The head of a pipetting robot needs a backbone between its cross carriage and its vertical axis. From the carriage's mounting face, with y rearward and z up from the arm's middle, it meets four M4 threads at y -30 and 8, z ±22, and 3 mm pins at y 0, z ±22; a belt cap, 22 x 20 mm at y 10, z 0, to be reached through it; a 9 mm guide rail, 255 mm long, at y -15, centred at z 28.5, with screws every 20 mm; end plates at z -99.5 and 174; covers at y -42.5 and 46.5; and a flat cable 10 mm wide at y 34, right under the upper end plate. M3 screws hold the rest. Through the face: two end stops, one at y 23.5 and 41.5, z -74, the other at y -24 and -6, z 167; a home sensor at y 32.6 and 40.6, z 157; a circuit board at y -36 and 38, z 72 and 148; a cable bracket at y -30 and -6, z 48; and a sensor flag at y 16 and 26, z 44.5. In the edges, 3 mm off the mounting face: the upper end plate at y -37, -15 and 42.5, with 3 mm pins at y -30 and -2; the lower one at y -32 and 36; and the rear cover at z -60, 85 and 135. A lug of the vertical slide sweeps by 7 mm off the mounting face, and a crash puts 110 N upward on a nozzle 44 mm off it; 200 a year.

The sweeping lug settles the thickness: 6 mm leaves it 1 mm. For the same reason the M4 heads are sunk 4.2 mm, which leaves 1.8 mm of metal under them.

Stress is low. The crash bends the plate with 110 N x 41 mm = 4.5 N m. At the window for the belt cap about 63 mm of width remains; counted as 5 mm thick throughout, that gives 17 MPa.

I mill it from 6061 and anodise it. A groove 9.1 mm wide and 1 mm deep aligns the rail, and its screws thread into the 5 mm below. The window, 23 x 21 mm, lets the cap in and out with the head in place. A notch, 11 mm wide and 5 mm deep in the top edge, keeps the flat cable in its lane. Threads in the edges take the end plates and the rear cover.

The model, in FreeCAD:

```python
"""Head plate."""

import math
import FreeCAD as App
import Part
from FreeCAD import Vector

PITCH = {2.5: 0.45, 3: 0.5, 4: 0.7, 5: 0.8, 6: 1.0, 8: 1.25}
CLEAR = {2.5: 2.9, 3: 3.4, 4: 4.5, 5: 5.5, 6: 6.6}
COUNTERBORE = {2.5: 5, 3: 6, 4: 8, 5: 10, 6: 11}
COVER = 1.5
REAMING = 0.1
DOWEL_PRESS = 0.02
SEAT, SEAT_PLAY = 1, 0.1  # each rail lies in a shallow groove
MGN9 = dict(w=9, h=6.5, pitch=20, sink=3.5, block_w=20, block_l=28.9, top=10, gap=2, along=10, across=15, thread=3)
SENSOR_HOLES = (-4, 4)
BELT_CAP_L = 22
BELT_CAP_W = 20
BELT_CAP_ROOM = 0.5
STOP_SCREWS = (-9, 9)
Y_RAILS = (-22, 22)
Y_CLAMP_Y = 10
HEAD_SCREWS, HEAD_DOWELS, HEAD_GRIP = [(y, z) for y in (-30, 8) for z in Y_RAILS], [(0, z) for z in Y_RAILS], 1.8
HEAD_REAR = 48
HEAD_Z = (-107, 187)
BACK_FRONT = -44
HEAD_PLATE_T = 6
TOP_T = 13
BOTTOM_T = 6
HEAD_PLATE_Y = (BACK_FRONT + COVER, HEAD_REAR - COVER)
HEAD_PLATE_Z = (HEAD_Z[0] + COVER + BOTTOM_T, HEAD_Z[1] - TOP_T)
TOP_SCREWS, TOP_DOWELS, BOTTOM_SCREWS = (-37, -15, 42.5), (-30, -2), (-32, 36)
REAR_PLATE_SCREWS = (-60, 85, 135)
Z_RAIL_Y, Z_RAIL_L, Z_RAIL_MID = -15, 255, 28.5
Z_STOPS = [(32.5, -74), (Z_RAIL_Y, 167)]  # lower, upper
Z_SENSOR_AT = (36.6, 157)
Z_CABLE_Y = 34
CABLE_NOTCH = (11, 5)  # in the head plate's top edge: it keeps the flat cable in its lane under the upper end plate, 6 mm from the vertical axis's lead screw, which is 8 mm thick and stands at y 18.5
HEAD_BOARD_AT = (1, 110)
HEAD_BOARD_HOLES = [(y, z) for y in (-37, 37) for z in (-38, 38)]
Y_BRACKET_SCREWS = [(-30, 48), (-6, 48)]
Y_FLAG_Z = 44.5
Y_FLAG_SCREWS = (16, 26)
WAYS = {"+x": (1, 0, 0), "-x": (-1, 0, 0), "+y": (0, 1, 0), "-y": (0, -1, 0), "+z": (0, 0, 1), "-z": (0, 0, -1)}


def face(way, level, points):
    """Places on the face that looks toward way; each point gives the two other coordinates, in x, y, z order."""
    k = "xyz".index(way[1])
    return [(Vector(*p[:k], level, *p[k:]), Vector(*WAYS[way])) for p in points]


def both(half):
    return (-half, half)


def around(middle, width):
    return (middle - width / 2, middle + width / 2)


def rail_holes(guide, length, middle=0):
    count = int(length // guide["pitch"] + (length % guide["pitch"] > 0))
    return [middle + (k - (count - 1) / 2) * guide["pitch"] for k in range(count)]


def slab(x, y, z, r=0):
    """A block between limits, with its edges along x rounded."""
    block = Part.makeBox(x[1] - x[0], y[1] - y[0], z[1] - z[0], Vector(x[0], y[0], z[0]))
    if r:
        block = block.makeFillet(r, [e for e in block.Edges if abs(e.tangentAt(e.FirstParameter).x) > 0.9])
    return block


def bored(places, *steps, point=False):
    """Stepped holes of (diameter, depth) from the face inward; point: the last step ends in the drill's cone."""
    holes = []
    for origin, out in places:
        top = 0
        for d, depth in steps:
            holes.append(Part.makeCylinder(d / 2, depth - top, origin - out * top, out * -1))
            top = depth
        if point:
            r = steps[-1][0] / 2
            holes.append(Part.makeCone(r, 0, r * math.tan(math.radians(20)), origin - out * top, out * -1))
    return holes


def tapped(places, m, depth, through=False):
    if through:
        return bored(places, (m, depth))
    return bored(places, (m, depth), (m - PITCH[m], depth + 3 * PITCH[m]), point=True)


def clearance(places, m, thickness, grip=None):
    """Screw holes; with grip, counterbored so that this much stays under the head."""
    return bored(places, *([(COUNTERBORE[m], thickness - grip)] if grip else []), (CLEAR[m], thickness))


def reamed(places, d, depth, press=0):
    return bored(places, (d - press, depth), (d - REAMING, depth + 1), point=True)


Z_RAIL_SCREWS = [(Z_RAIL_Y, z) for z in rail_holes(MGN9, Z_RAIL_L, Z_RAIL_MID)]
CAP_WINDOW = around(Y_CLAMP_Y, BELT_CAP_L + 2 * BELT_CAP_ROOM), both(BELT_CAP_W / 2 + BELT_CAP_ROOM)  # the Y belt's ends and their cap go in here

t, half = HEAD_PLATE_T, (MGN9["w"] + SEAT_PLAY) / 2
plate = slab((0, t), HEAD_PLATE_Y, HEAD_PLATE_Z)
plate = plate.cut(slab((t - SEAT, t), (Z_RAIL_Y - half, Z_RAIL_Y + half), (HEAD_PLATE_Z[0] - 5, Z_RAIL_MID + Z_RAIL_L / 2 + 4), 3.1))
plate = plate.cut(slab((0, t), around(Z_CABLE_Y, CABLE_NOTCH[0]), around(HEAD_PLATE_Z[1], 2 * CABLE_NOTCH[1]), 3.1))
plate = plate.cut(slab((0, t), *CAP_WINDOW, 3.1))

holes = tapped(face("+x", t - SEAT, Z_RAIL_SCREWS), 3, t, True)
holes += clearance(face("+x", t, HEAD_SCREWS), 4, t, HEAD_GRIP)
holes += bored(face("+x", t, HEAD_DOWELS), (3, t))
fixings = [(y + dy, z) for y, z in Z_STOPS for dy in STOP_SCREWS] + [(Z_SENSOR_AT[0] + dy, Z_SENSOR_AT[1]) for dy in SENSOR_HOLES]
fixings += [(HEAD_BOARD_AT[0] + y, HEAD_BOARD_AT[1] + z) for y, z in HEAD_BOARD_HOLES] + Y_BRACKET_SCREWS + [(y, Y_FLAG_Z) for y in Y_FLAG_SCREWS]
holes += tapped(face("+x", t, fixings), 3, t, True)
holes += tapped(face("+z", HEAD_PLATE_Z[1], [(t / 2, y) for y in TOP_SCREWS]) + face("-z", HEAD_PLATE_Z[0], [(t / 2, y) for y in BOTTOM_SCREWS]), 3, 7)
holes += reamed(face("+z", HEAD_PLATE_Z[1], [(t / 2, y) for y in TOP_DOWELS]), 3, 5, DOWEL_PRESS)
holes += tapped(face("+y", HEAD_PLATE_Y[1], [(t / 2, z) for z in REAR_PLATE_SCREWS]), 3, 6)

result = plate.cut(holes).removeSplitter()
Part.show(result)
```
